This plate carries the cutter motor and the front of the barrel on a feed extruder. The datum is its top face, on the screw's centreline, above the front faces of the trestle's uprights. The barrel's foot has M8 bolts 35 mm behind, 70 mm to each side. The motor weighs 10 kg and has M8 bolts 180 and 280 mm ahead, 62.5 mm to each side, put in from below; it must shift 3 mm either way along the screw. Pellets must fall freely from 35 to 83 mm ahead, between hood walls 152 mm apart. M6 screws enter from above at 114 mm ahead (0, 46 and 66 mm right, as seen by someone facing the machine's front) and 146 mm ahead (70 mm right). Uprights below, up to 40 mm behind and 85 to 125 mm ahead, reach 92 mm to each side. Two struts end 54 mm below the datum, 273 to 330 mm ahead and 52 to 92 mm out. The foot may pass on 95 N m about the screw. Quantity: 100 a year.

The plate has to hold a motor well ahead of its uprights and still be open in the middle. I use 6 mm S235, laser cut, folded once and welded to the frame, 184 mm wide to match the uprights.

The front edge folds down as an apron to 54 mm, where it sits on the struts. This stiffens the free end. It also leaves 48 mm between plate and struts, enough to bring the motor's bolts in from below, since the struts' ends lie right under the front bolts.

The pellet opening is 48 × 152 mm, from wall to wall, so no ledge collects wet pellets. It leaves 16 mm of plate on each side.

The motor's holes are 9 mm slots with 6 mm of travel. At the foot, 95 N m over 140 mm puts 680 N on a bolt. The M6 holes are tapped in the plate, which gives six turns of thread and needs no nuts. They are tapped after welding and masked from the paint.

CAD program (CadQuery, mm):

```python
"""Table. Along x toward the front, with its apron folded down."""

import cadquery as cq

ANGLE = 40
SHEET = 2
PLATE = 6
PLATE_BEND = 8
TOP_Z, HALF = 312, 92  # height and half width of the pedestal
STAND_Y = -125
TABLE_Y = -330
APRON_Z = 258
TOP_BAR_W = 50
FOOT_W = 30
FOOT_BOLT_X = 70
FOOT_Y = TOP_BAR_W - FOOT_W / 2
M8_HOLE = 9
EARTH_BOLT = (70, -146)
MOTOR_Y = -130
MOTOR_BOLTS = [(x, y) for x in (-62.5, 62.5) for y in (-50, -150)]
HOOD_HALF = 78
HOOD_BOLTS = [(46, -114), (66, -114)]
GUARD_BOLT = (0, -114)
BAFFLE_Y = -35
DROP_Y = STAND_Y + ANGLE + SHEET
TABLE_LINE = [
    (-TOP_BAR_W, 0),
    (-TABLE_Y, 0),
    (-TABLE_Y, APRON_Z - TOP_Z),
    (-TABLE_Y - PLATE, APRON_Z - TOP_Z),
    (-TABLE_Y - PLATE, -PLATE),
    (-TOP_BAR_W, -PLATE),
]

table = (
    cq.Workplane("XZ")
    .polyline(TABLE_LINE)
    .close()
    .extrude(HALF, both=True)
    .edges(cq.selectors.NearestToPointSelector((-TABLE_Y, 0, 0)))
    .fillet(PLATE_BEND + PLATE)
    .edges(cq.selectors.NearestToPointSelector((-TABLE_Y - PLATE, 0, -PLATE)))
    .fillet(PLATE_BEND)
)

opening = (
    cq.Workplane("XY", origin=(-(DROP_Y + BAFFLE_Y) / 2, 0, 0))
    .rect(BAFFLE_Y - DROP_Y, 2 * (HOOD_HALF - SHEET))
    .extrude(-PLATE)
    .edges("|Z")
    .fillet(3)
)
foot_holes = (
    cq.Workplane("XY")
    .pushPoints([(-FOOT_Y, -FOOT_BOLT_X), (-FOOT_Y, FOOT_BOLT_X)])
    .circle(M8_HOLE / 2)
    .extrude(-PLATE)
)
motor_slots = (
    cq.Workplane("XY")
    .pushPoints([(-MOTOR_Y - y, x) for x, y in MOTOR_BOLTS])
    .slot2D(6 + M8_HOLE, M8_HOLE)  # the motor slides to set the knife's gap
    .extrude(-PLATE)
)
small_holes = (
    cq.Workplane("XY")
    .pushPoints([(-y, x) for x, y in (*HOOD_BOLTS, GUARD_BOLT, EARTH_BOLT)])
    .circle(3)  # M6
    .extrude(-PLATE)
)

result = table.cut(opening).cut(foot_holes).cut(motor_slots).cut(small_holes)
```
